Two small belt motors lie crosswise in a robot's forearm, and each needs a mounting that also tensions its belt.

Take the motor's axis as centre, x along the belt. The motor has a 40 mm square flange, 4 thick, with a 30 mm pilot 2.5 high and two 4.5 mm holes on a 46 circle, at 45° and 225°. It hangs through a window in the forearm's wall, 62 along x and 50 across, whose middle is 7 mm off the axis. Its flange face is level with the wall's outer face, where four M4 threads stand at (±20, ±33). The pocket outside is 88 wide; the pulley starts 10 mm above the wall.

The belt pulls with up to 60 N and needs ±2 mm of travel. It is dry and covered there. Two per robot, so 600 a year.

A flat plate across the window does both jobs: the motor screws to its underside, and the plate slides on the wall. I laser it from S235, 60 × 80 and 4 thick, then tap two M4 for the motor. That saves loose nuts. The thread has over five turns, and an M4 × 8 through the 4 mm flange ends level with the plate's top.

The 80 mm length spans the 50 mm window with 15 mm of bearing at each side and stays 4 mm clear of the pocket's walls. Four slots, 4.5 wide, let it move 2 mm each way along the belt; tightening the screws holds the tension by friction. The middle hole is 30.3, a loose fit on the motor's pilot, since the belt needs no finer centring. The pulley still has 6 mm of air.

The model, in build123d:

```python
"""Wrist motor plate."""

import math
from collections import namedtuple
from build123d import *

CLEAR = {3: 3.4, 4: 4.5, 5: 5.5, 6: 6.6, 8: 9, 10: 11, 16: 18}  # ISO 273 medium, but for M16, whose medium hole is 17.5
Key = namedtuple("Key", "w length shaft hub")  # DIN 6885 A: width, length, depth in the shaft and in the hub
KEY_8 = Key(2, 8, 1.2, 1)
Motor = namedtuple("Motor", "side flange body brake cap power_at signal_at pilot pilot_h pcd screw holes shaft shoulder end key key_at end_screw power_box signal_aside", defaults=(0, 0))
MOTOR_40 = Motor(40, 4, 52, 80, 100, 42, 90, 30, 2.5, 46, 4, 2, 8, 10, 20, KEY_8, 15.5, 3)
SLOT = 2  # each way, to tension a belt
WRIST_PLATE = (60, 80)
WRIST_PLATE_T = 4
WRIST_PLATE_SCREWS = [(u, v) for u in (-20, 20) for v in (-33, 33)]
CUT = Mode.SUBTRACT


def polar(r, angle):
    return r * math.cos(math.radians(angle)), r * math.sin(math.radians(angle))


def circle_of(pcd, count, start=0):
    return [polar(pcd / 2, start + 360 * k / count) for k in range(count)]


def oblong(u, v, w, h, r=0):
    return [(u + a * w / 2, v + b * h / 2, r) for a, b in ((-1, -1), (1, -1), (1, 1), (-1, 1))]


def outline(corners):
    """A face through corners (u, v) or (u, v, radius)."""
    spots, runs = [Vector(c[0], c[1]) for c in corners], []
    for k, here in enumerate(spots):
        r = corners[k][2] if len(corners[k]) > 2 else 0
        back, on = (spots[k - 1] - here).normalized(), (spots[(k + 1) % len(spots)] - here).normalized()
        half = math.radians(back.get_angle(on)) / 2
        runs.append([here + back * (r / math.tan(half)), here + (back + on).normalized() * (r / math.sin(half) - r), here + on * (r / math.tan(half))] if r else [here])
    edges = []
    for before, run in zip(runs[-1:] + runs, runs):
        if (run[0] - before[-1]).length > 1e-5:
            edges.append(Edge.make_line(before[-1], run[0]))
        if len(run) > 1:
            edges.append(Edge.make_three_point_arc(*run))
    return Face(Wire(edges))


def stadium(x0, x1, r):
    return outline(oblong((x0 + x1) / 2, 0, x1 - x0 + 2 * r, 2 * r, r))


def rod(d, start, end, at=Location()):
    return Solid.make_cylinder(d / 2, abs(end - start), Plane.XY.offset(min(start, end))).moved(at)


def holes(at, points, d, start, end):
    """Cuts holes along the z of a place, from start to end."""
    add([rod(d, start, end, at * Pos(*p)) for p in points], mode=CUT)


def motor_holes(motor):
    return circle_of(motor.pcd, motor.holes, 45)


HERE = Location()


def slots(points, d):
    return [stadium(-SLOT, SLOT, d / 2).moved(Pos(*p)) for p in points]


def wrist_motor_plate_blank():
    with BuildSketch() as blank:
        RectangleRounded(*WRIST_PLATE, 4)
        Circle(MOTOR_40.pilot / 2 + 0.15, mode=CUT)
        add(slots(WRIST_PLATE_SCREWS, CLEAR[4]), mode=CUT)
    return blank.face()


with BuildPart() as plate:
    extrude(wrist_motor_plate_blank(), WRIST_PLATE_T, dir=(0, 0, 1))
    holes(HERE, motor_holes(MOTOR_40), MOTOR_40.screw, 0, WRIST_PLATE_T)

result = plate.part
```
